- When two people lower a robot's body onto its belt unit, this piece leads the rear end sideways into place. One sits at each side; 600 a year.
- It hangs under a flat ledge 4 mm thick. Above the ledge stands the edge of a 10 mm aluminium plate, in line with the guide, which can take threads.
- Datum: the ledge's underside and the inner face of the belt unit's side plate. Once home, that plate's top touches the ledge, and the guide must stand 0.4 mm inside its face.
- People may be 8 mm off to the side.
- Up to 260 N of body weight can rest on one guide.
- Free room: 40 mm below the ledge, 100 mm inwards.
- Mortar and grit on everything.

An 8 mm miss needs a slope, so the lower outer corner is cut back 8 mm over 14 mm of height. The last 6 mm below the ledge is straight and holds the 0.4 mm play.

On that slope 260 N can push sideways with up to 260 × 14 / 8 = 455 N. At the tip, 20 mm down, that is 9.1 N m. The block is therefore 36 mm wide, with two M4 screws 7 and 20 mm from its inner edge; the outer one sees about 400 N, which is little for M4.

The screws run up through the guide and ledge into the plate's edge, so one pair clamps all three. The profile is laser-cut from 10 mm 6061 to match that edge, and the two long holes are drilled in a jig. The shape is symmetrical through its thickness, so one piece serves both sides.

The part in CadQuery (millimetres):

```python
"""Side guide. Hangs under the ledge and leads the body down inside the belt unit's side plate.

z = 0 is the ledge's underside; x = 0 is the guide's outer face, 0.4 mm inside the side plate's inner face.
"""

import cadquery as cq

CLEAR = {3: 3.4, 4: 4.5, 5: 5.5, 6: 6.6, 8: 9}
PLATE = 10  # the guide's thickness, as the plate above the ledge
BAR = 20  # the guide's height

SIDE_GUIDE_L = 36
SIDE_GUIDE_TAPER = (8, 14)
SIDE_GUIDE_HOLES = (-29, -16)

guide = (
    cq.Workplane("XZ")
    .polyline([
        (-SIDE_GUIDE_L, 0),
        (-SIDE_GUIDE_L, -BAR),
        (-SIDE_GUIDE_TAPER[0], -BAR),
        (0, SIDE_GUIDE_TAPER[1] - BAR),
        (0, 0),
    ])
    .close()
    .extrude(PLATE / 2, both=True)
    .faces(">Z")
    .workplane(origin=(0, 0, 0))
    .pushPoints([(x, 0) for x in SIDE_GUIDE_HOLES])
    .hole(CLEAR[4])
)

result = guide
```
